Each ice cream machine has three clear canisters for nuts and sprinkles, and each needs a lid that staff lift off with one hand to refill. The canister is an upright tube, 64 mm outside and 60 mm inside, with a plain sawn top edge; neighbours stand 80 mm apart, centre to centre. The lid must keep out damp and dust, stay put by itself while the motors below run, and survive daily washing. Nothing presses on it. At three per machine that comes to 600 a year.

A lid that just drops in is the quickest to lift off, so nothing clips or screws. It is turned from solid acetal rod, which is fit for washing and needs no mould for 600 a year.

A plug, 59.6 mm across and 6 mm deep, enters the tube with 0.2 mm a side: close enough to keep dust out and slow the damp, loose enough to lift straight off. Its lower edge is chamfered to find the bore.

The rim above is 68 mm across and 5 mm thick. It covers the tube's sawn edge and stands out by 2 mm, which gives fingertips a hold. Between neighbouring lids 12 mm stays free for them.

Left solid, the lid weighs about 50 g, and that weight keeps it seated. There are no hollows in which wash water could stand.

The part in build123d (millimetres):

```python
"""Canister lid."""

import math
from functools import cache
from build123d import *

CANISTER_D = 64


def rounded(points, radii, close=False):
    """Lines through the points, with an arc of the given radius at each corner."""
    points = [Vector(*point) for point in points]
    corners = range(len(points)) if close else range(1, len(points) - 1)
    radii = radii if isinstance(radii, list) else [radii] * len(corners)
    runs = []
    for k, r in zip(corners, radii):
        a, b = (points[k - 1] - points[k]).normalized(), (points[(k + 1) % len(points)] - points[k]).normalized()
        half = math.radians(a.get_angle(b)) / 2
        reach = r / math.tan(half)
        runs.append((points[k] + a * reach, points[k] + (a + b).normalized() * (r / math.sin(half) - r), points[k] + b * reach))
    edges, last = [], runs[-1][2] if close else points[0]
    for start, middle, end in runs + ([] if close else [(points[-1],) * 3]):
        if (start - last).length > 1e-6:
            edges.append(Edge.make_line(last, start))
        if (end - start).length > 1e-6:
            edges.append(Edge.make_three_point_arc(start, middle, end))
        last = end
    return edges


def sketch_on(plane, edges):
    face = Face(Wire(edges))
    return plane * (face if face.normal_at().Z > 0 else -face)


def outline(plane, points, radii=0):
    """A polygon with round corners."""
    return sketch_on(plane, rounded(points, radii, close=True))


def turned(points):
    """A body of revolution from its profile of (radius, place along the axis)."""
    revolve(outline(Plane.XZ, points), Axis.Z)


@cache
def make_canister_lid():
    r = CANISTER_D / 2
    with BuildPart() as lid:
        turned([(0, -6), (r - 3, -6), (r - 2.2, -5), (r - 2.2, 0), (r + 2, 0), (r + 2, 4), (r + 1, 5), (0, 5)])
    return lid.part


result = make_canister_lid()
```
